- Links a hydraulic cylinder's rod to two levers of a grapple jaw, and carries two tie bars as well.
- Datum: the middle of the joint. To each side: rod eye out to 45 mm, with a 25 mm long bush at its end; tie bar from 45.5 to 60.5; lever from 61 to 69.
- Every bore is 30 mm. Bushes are greased bronze.
- A 5 mm keeper plate with a 22.4 mm hole lies on one lever's outer face and must hold the pin against turning and sliding.
- Worst load: 62.3 kN from the rod, all taken by the levers.
- The eye and bars swing on the pin under load, outdoors.
- One per grapple, 300 a year.

Bending decides this pin. Each rod bush passes 31 kN at 32.5 mm from the middle, and the levers answer at 65 mm, which makes 1.01 kN m. At 29.94 mm diameter that is 384 MPa, beyond plain structural steel, so I use 42CrMo4. Bronze bushes swing on it under load, so the surface is induction hardened and ground, except for the first 8 mm from the shoulder, at the end that is welded. The hardening fades out there, inside the lever, and has its full depth from 8 mm on. With 30 mm left soft, one tie bar's bush, which sits 8.5 to 23.5 mm from the shoulder, would swing wholly on soft steel, and a rod bush, which starts at 24 mm, on 6 mm of it. 42CrMo4 can crack beside a weld that cools fast, so the spigot end is warmed to 200 °C before the keeper is welded on, and cools slowly afterwards, wrapped up. The keeper is welded on in short runs, with pauses in which the end falls back to 200 °C but no lower, to keep the weld's heat from softening the hard surface nearby.

It is turned with a centre hole in each end, which the grinder uses again. One end steps down to a 22 mm spigot, 5 mm long, for welding to the keeper; it ends flush with the plate. From that shoulder the pin runs 140 mm, 2 mm past the far lever. The tip tapers over its last 3 mm, to find its way through five parts in a row.

CAD program (FreeCAD, mm):

```python
"""Rod pin."""

from math import pi, tan

import FreeCAD as App
import Part
from FreeCAD import Vector

PIN_PLAY = 0.06
JAW_PIN_D = 30                                  # all pins of the jaws, which bear the cylinder's 62 kN
CENTRE_DEPTH = 4                                # 60 degree centre holes
KEEPER_T = 5
KEEPER_SPIGOT = 22
ROD_PIN_L = 145                                 # induction hardened, at full depth from 8 mm below the shoulder to the tip


def section(outside):
    """Half the section of a turned piece: skin as (diameter, z) with z rising."""
    inside = [(0, outside[0][1]), (0, outside[-1][1])]
    points = [Vector(d / 2, 0, z) for d, z in outside + inside[::-1]]
    return Part.Face(Part.makePolygon(points + points[:1]))


def long_pin_skin(length, proud):
    """z = 0 is the shoulder under the keeper, which is welded on the spigot."""
    d, end = JAW_PIN_D - PIN_PLAY, KEEPER_T - length
    return [(d - 3, end), (d, end + 3), (d, 0), (KEEPER_SPIGOT, 0), (KEEPER_SPIGOT, KEEPER_T + proud - 1), (KEEPER_SPIGOT - 2, KEEPER_T + proud)]


ROD_PIN_SKIN = long_pin_skin(ROD_PIN_L, 0)
outside = ROD_PIN_SKIN

pin = section(outside).revolve(Vector(0, 0, 0), Vector(0, 0, 1), 360)
centre_radius = CENTRE_DEPTH * tan(pi / 6)
for z, inward in ((outside[-1][1], Vector(0, 0, -1)), (outside[0][1], Vector(0, 0, 1))):
    pin = pin.cut(Part.makeCone(centre_radius, 0, CENTRE_DEPTH, Vector(0, 0, z), inward))

result = pin
Part.show(result)
```
